Flat film, 170 mm wide, is folded lengthwise over a former made of two mirror-image halves that meet on the film's centre plane. This is the right half. x runs from that plane, y rearward from the cabinet's front, z up from the floor.

- The film leaves a guide rod at y 14, z 1314. Rollers 66 mm in diameter pinch it at z 840, with its open edges together at y -16.
- Powder arrives from behind through a 25 mm tube, tilted 35° back, ending at x 0, y -26, z 1003.
- A carrying ear has its front face at y 33, from z 1015 to 1035, and reaches outward from x 30. A bridge joins both halves at y -4, z 905 to 925.

Film slides over the outside, 24,000 x 104 mm = 2.5 km a shift. Food powder falls through the inside, and the former is taken off for washing. Build 300 a year.

Film does not stretch, so whatever the front loses in width the sides must gain in depth. The fold line runs from 85 mm off centre at the rod to 8 mm at the foot, and a wing stands square to the front panel along it.

The panel leans 14.8°, foot forward. The film's edges then come down almost upright and arrive close to y -16. At the foot, z 903, the wing reaches 12 mm past them, to the bridge. The foot ends 30 mm above the rollers, which leaves the film room to close.

The rear stays open for the powder tube. A tab, 50 mm high at its root and 20 mm at its end, reaches back to the ear.

The part is 1 mm 304, laser-cut with a single bend. Folding both wings from one sheet would leave about 13 mm between them at the foot, beside wings some 90 mm deep, too narrow for a punch. The halves are welded, then polished for film and powder. The bend's 4 mm outside radius spares the film a sharp edge.

CAD program (OpenSCAD, mm):

```openscad
// Right former. The film's centre plane, x = 0 in the brief, is at x = FILM_X here; y and z are the brief's.

$fn = 96;

FILM_X = 145;
WEB = 170;

function polar(r, angle, about = [0, 0]) = about + r * [cos(angle), sin(angle)];

GUIDE_AT = [9, 1315];  // rod that lays the film on the former
GUIDE_D = 10;
POST_Y = 48;
EAR_Z = 1025;
STRAP_T = 3;
CLAMP_Y = POST_Y - 12;
FORMER_Z = [903, 1300];
FORMER_T = 1;
FORMER_LEAN = 14.8;
NOSE_W = 16;
WING_Y = -4;
FILM_KINK = polar(GUIDE_D / 2, -FORMER_LEAN, GUIDE_AT);
FORMER_L = (FILM_KINK[1] - FORMER_Z[0]) / cos(FORMER_LEAN);

// The film's front face is y = 0 here, and runs down from z = 0.
module former() {
    translate([FILM_X, FILM_KINK[0], FILM_KINK[1]])
        rotate([-FORMER_LEAN, 0, 0])
            children();
}

// The section of a sheet, t thick, bent with the inside radius r.
module folded(inset, t, r) {
    bend = [-inset - t - r, inset + t + r];
    step = 360 / $fn;
    polygon(concat(
        [[-WEB, inset]],
        [for (a = [-90 : step : 0]) polar(r + t, a, bend)],
        [[-inset, 160], [-inset - t, 160]],
        [for (a = [0 : -step : -90]) polar(r, a, bend)],
        [[-WEB, inset + t]]
    ));
}

// The right half of the tapered channel that folds the web, inset from the film's outside and cut to the outline side (y, z).
module trough(inset, t, radius, side) {
    taper = atan2((WEB - NOSE_W) / 2, FORMER_L);
    intersection() {
        former()
            translate([WEB / 2, 0, 0])
                rotate([0, taper, 0])
                    translate([0, 0, -FORMER_L - 40])
                        linear_extrude(FORMER_L + 80)
                            folded(inset, t, radius);
        translate([FILM_X, 0, 0])
            rotate([90, 0, 90])
                linear_extrude(WEB)
                    polygon(side);
    }
}

low = FORMER_Z[0];
top = FORMER_Z[1];
ear = CLAMP_Y - STRAP_T;
tab = [[WING_Y, EAR_Z - 25], [ear, EAR_Z - 10], [ear, EAR_Z + 10], [WING_Y, EAR_Z + 25]];

trough(0.3, FORMER_T, 3, concat(
    [[-120, low], [WING_Y, low]],
    tab,
    [[WING_Y, 1150], [26, top - 4], [26, top], [-120, top]]
));
```
